The rod in question slides out of a solar tracker's tilt actuator and carries the table's load down to the drive nut. It travels up to 826 mm, in slow steps through the day, and its outer part stands in rain and dust.

Start from the floor of the nut's socket, which is threaded M30 x 1.5 and 25 mm deep. The table's pin lies 1190 mm above it. The pin's eye has an M24 x 1.5 shank, threaded from 33 to 90 mm below the pin, of which the length from 65 to 90 mm sits in the rod; it is turned into line and then locked with a 12 mm nut against the rod's end while the rod is held.

Inside the rod turns a 20 mm screw with a 21.6 mm collar on its tip. Outside, the rod runs in a bush of 30.02 mm bore and through a wiper. With the table flat, only the top 18 mm stay outside the wiper.

Load: 17.5 kN of pull, 13 kN of push. Yearly need: 300.

The screw's collar needs a 22 mm bore and the guide bush a 30 mm outside, so the rod is a tube with a 4 mm wall. Its length is 1190 - 65 = 1125 mm.

Push is no danger: with pinned ends 1190 mm apart the tube buckles at about 41 kN, against 13. Pull is worst where the spanner flats thin the wall round the inner thread: at most 17.5 kN over 225 mm², or 78 MPa. The chamfered end face has 156 mm², and even the whole pull would make only 112 MPa there. S355 is ample.

The lower end has 28 mm of outside thread for the nut. The upper end is bored and threaded M24 x 1.5, 29 mm deep, which leaves 4 mm beyond the eye's shank.

Two flats, 27 mm across and 12 mm long, hold the rod while the eye is locked. Each runs out in a slope 3 mm long, which ends 3 mm clear of the wiper when the table is flat, so they never cut its lip in service. But the wiper is slid on over this end before the eye is fitted, and a square end, or a square step 1.5 mm high below each flat, can cut the lip then. So the end has an outside chamfer 1 mm deep and 3 mm long, and the slopes lift the lip from the flats to the full diameter. The edges along flats and slopes are blunt, and are rounded by about 0.3 mm before the rod is chromed; that takes off less than 0.02 mm and isn't drawn.

The sliding length is ground to 29.93 mm and then hard-chromed to 30 f7, for a smooth face that stands rain and grit.

CAD program (OpenSCAD, mm):

```openscad
// Push rod.

$fn = 96;

ROD_D = 30;
ROD_WALL = 4;
ROD_L = 1125;
ROD_THREAD = 25;
EYE_THREAD = 24;
ROD_GROUND = ROD_D - 0.07;  // f7 with its chrome
ROD_FLATS = 27;  // for a spanner; they stay outside the wiper
ROD_FLAT_L = 12;
ROD_FLAT_SLOPE = 3;  // the flats run out over this length, to lift the wiper's lip; round their edges by 0.3 before chroming
ROD_LEAD_IN = [1, 3];  // chamfer for the wiper, deep and long
eps = 0.01;

bore = ROD_D - 2 * ROD_WALL;
plain = ROD_THREAD + 3;

module drill(d, depth) {
    translate([0, 0, -depth])
        cylinder(d = d, h = depth + eps);
}

difference() {
    union() {
        cylinder(d = ROD_D, h = plain);
        cylinder(d = ROD_GROUND, h = ROD_L - ROD_LEAD_IN[1]);
        translate([0, 0, ROD_L - ROD_LEAD_IN[1]])
            cylinder(d1 = ROD_GROUND, d2 = ROD_GROUND - 2 * ROD_LEAD_IN[0], h = ROD_LEAD_IN[1]);
    }

    translate([0, 0, -eps])
        cylinder(d = bore, h = ROD_L + 2 * eps);

    translate([0, 0, ROD_L])
        drill(EYE_THREAD, ROD_THREAD + 4);

    for (a = [0, 180])
        rotate([0, 0, a])
            translate([0, ROD_D / 2, ROD_L])
                rotate([90, 0, 0])
                    linear_extrude(height = ROD_D)
                        polygon([[ROD_FLATS / 2, ROD_FLAT_L], [ROD_FLATS / 2, -ROD_FLAT_L],
                                 [ROD_D / 2, -ROD_FLAT_L - ROD_FLAT_SLOPE],
                                 [ROD_D, -ROD_FLAT_L - ROD_FLAT_SLOPE], [ROD_D, ROD_FLAT_L]]);
}
```
